This arm stays in the oven while the door's channel turns round it. Datum: pivot axis, x out of the oven and rising 5°, y upward at right angles to it, in mm.

- Pivot: 7.8 bush at (0, 0). Crank pin: 5.5, at 13 mm and 107° from x. Each carries up to 4,000 N.
- Receiver: takes a 4 mm blade. Its flat roof lies at y = 32, from x = −86 to −43; the arm hooks behind it.
- Latch: on a 4 mm rivet at (−17.5, 26.5), with a bridge 5.2 to 11 mm ahead of the rivet and 10.5 to 11.5 above it. The arm stops it at 24° above x and 10° below.
- Roller: 8 mm, pressed down along the door's channel, which stands at 85° to x when shut, with 260 to 310 N. Shut, its centre is at (−4.9, 43.1). It brakes the door from 22°, yielding up to 1.3 mm, and pulls it shut from 6°, with over 2 N m at the end.
- 300,000 a year, greased, 130 °C.

One flat plate can do all of this, so I blank it from 4 mm strip, the thickness the receiver takes. The pivot hole then bears 4,000 / (7.8 × 4) = 128 MPa. The roller and pins want a hard surface and the hook a tough core: 16MnCr5, case hardened 0.3 mm, then plated and baked.

Blanking wants webs about as wide as the strip is thick. The pivot eye has radius 8, which leaves 4 mm round its hole, and the crank eye 7.1, which leaves 4.25. The underside runs into the crank eye in one arc of radius 2, so the 4 mm throat has no sharp notch.

The cam is part of the edge. An arc of radius 55.8 lifts the roller, a 6 mm radius rounds the crest, and a face at 18° drives the door shut: 260 N / cos 23° × 8.7 mm = 2.5 N m. The back of the cam stops the folded latch, and a hump above the rivet stops the raised one.

The model, in CadQuery:

```python
"""Hook arm."""

import cadquery as cq
from math import acos, asin, atan2, cos, degrees, radians, sin, sqrt

PLAY = 0.2  # of a pin in its punched hole, and beside a piece that turns
LEAN = 68  # between the channel and the arm's upper edge, when latched
PIVOT = cq.Vector(6.5, -14.5)
ARM_T, ARM_CORNER_R = 4, 0.8
THROAT_R, THROAT_ANGLE = ARM_T / 2, 158  # one arc from the underside into the crank's eye, as wide as the strip is thick
BLADE = [(-29, 9, 40), (-62, 13, 100), (-92, 21, 2.5), (-94.5, 28, 12), (-92.5, 34.5, 2.5),
         (-88.5, 34.5, 1.5), (-86.5, 32, 1), (-41.5, 32, 1), (-40.5, 35.5, 1.5), (-23, 36.5, 2)]  # x, y, corner radius
HUMP = 14.2  # the latch's stop, over its rivet
CRANK, CRANK_ANGLE, PIVOT_EYE_R, CRANK_EYE_R, FRONT_LEAN = 13, 107, 8, 7.1, 3.5
RAMP_AT, RAMP_R, CAM_NOSE_R = cq.Vector(-9, -15), 55.8, 1.5  # the arc on which the roller brakes the door
CAM_HEEL, CAM_SLOPE, CREST_R = cq.Vector(-6, 38.5), 18, 6  # the face on which it pulls the door shut
LATCH_AT = cq.Vector(-17.5, 26.5)
LATCH_T = 1
LATCH_R = 0.8
LATCH_TOP, LATCH_BACK_X, LATCH_DROP = 11.5, 5.2, 10  # folded, its back lies behind the cam
LATCH_NOSE = cq.Vector(25.2, 9)
NOSE_R = 0.8
LATCH_RIVET_SHANK = 4
CRANK_PIN_SHANK = 5.5
BUSH_D = 7.8


def turned(vector, angle):
    v, a = cq.Vector(vector), radians(angle)
    return cq.Vector(v.x * cos(a) - v.y * sin(a), v.x * sin(a) + v.y * cos(a))


def polar(radius, angle):
    return turned((radius, 0), angle)


def crossing(at, along, other_at, other_along):
    """The point where two lines meet."""
    return at + along * ((other_at - at).cross(other_along).z / along.cross(other_along).z)


def on_ramp(at, angle):
    """The point where a straight edge, rising from inside the ramp's circle, meets the ramp."""
    along, offset = polar(1, angle), at - RAMP_AT
    reach = offset.dot(along)
    return at + along * (sqrt(reach**2 - offset.dot(offset) + RAMP_R**2) - reach)


NOSE_DROP = (PIVOT + turned(LATCH_AT, -LEAN)).y - NOSE_R
LATCH_LIFT = LEAN - degrees(asin(NOSE_DROP / LATCH_NOSE.Length) + atan2(LATCH_NOSE.y, LATCH_NOSE.x))  # nose on the web

# The edge rises from the pivot's eye to the ramp, the crest and the closing face
foot = polar(PIVOT_EYE_R, -FRONT_LEAN)
nose = on_ramp(foot, 90 - FRONT_LEAN)
crest = on_ramp(CAM_HEEL, CAM_SLOPE)
ramp_middle = RAMP_AT + ((nose + crest) * 0.5 - RAMP_AT).normalized() * RAMP_R

crank = polar(CRANK, CRANK_ANGLE)
eyes_angle = CRANK_ANGLE + degrees(acos((PIVOT_EYE_R - CRANK_EYE_R) / CRANK))  # of the edge that touches both eyes
eyes_edge = polar(PIVOT_EYE_R, eyes_angle)
throat = crank + polar(CRANK_EYE_R + THROAT_R, THROAT_ANGLE)
underside = throat - cq.Vector(BLADE[0][:2])
root = throat + turned(underside.normalized(), 90 + degrees(asin(THROAT_R / underside.Length))) * THROAT_R
hump = LATCH_AT + turned((LATCH_BACK_X, HUMP), LATCH_LIFT)
seat = (LATCH_AT + turned((0, LATCH_TOP - LATCH_T - LATCH_R), -LATCH_DROP), polar(1, -LATCH_DROP))  # of the folded latch
hump_foot = crossing(*seat, hump, polar(1, LATCH_LIFT - 90))
cam_foot = crossing(*seat, CAM_HEEL, cq.Vector(0, LATCH_AT.y) - CAM_HEEL)

arm = (
    cq.Workplane("XY", origin=(0, 0, -ARM_T / 2))
    .moveTo(foot.x, foot.y)
    .lineTo(nose.x, nose.y)
    .threePointArc(ramp_middle, crest)
    .polyline(
        [CAM_HEEL, cam_foot, hump_foot, hump, *[cq.Vector(x, y) for x, y, _ in reversed(BLADE)], root],
        includeCurrent=True,
    )
    .threePointArc(throat + polar(THROAT_R, THROAT_ANGLE - 90), crank + polar(CRANK_EYE_R, THROAT_ANGLE))
    .threePointArc(
        crank + polar(CRANK_EYE_R, (THROAT_ANGLE + eyes_angle) / 2),
        crank + polar(CRANK_EYE_R, eyes_angle),
    )
    .lineTo(eyes_edge.x, eyes_edge.y)
    .threePointArc(polar(PIVOT_EYE_R, -90), foot)
    .close()
    .moveTo(0, 0).circle((BUSH_D + PLAY) / 2)
    .moveTo(crank.x, crank.y).circle((CRANK_PIN_SHANK + PLAY) / 2)
    .moveTo(LATCH_AT.x, LATCH_AT.y).circle((LATCH_RIVET_SHANK + PLAY) / 2)
    .extrude(ARM_T)
)

corners = [
    (crest.x, crest.y, CREST_R),
    (nose.x, nose.y, CAM_NOSE_R),
    *[(at.x, at.y, ARM_CORNER_R) for at in (CAM_HEEL, cam_foot, hump_foot, hump)],
    *BLADE,
]
for x, y, radius in corners:
    arm = arm.edges("|Z").edges(cq.selectors.NearestToPointSelector((x, y, 0))).fillet(radius)

result = arm
```
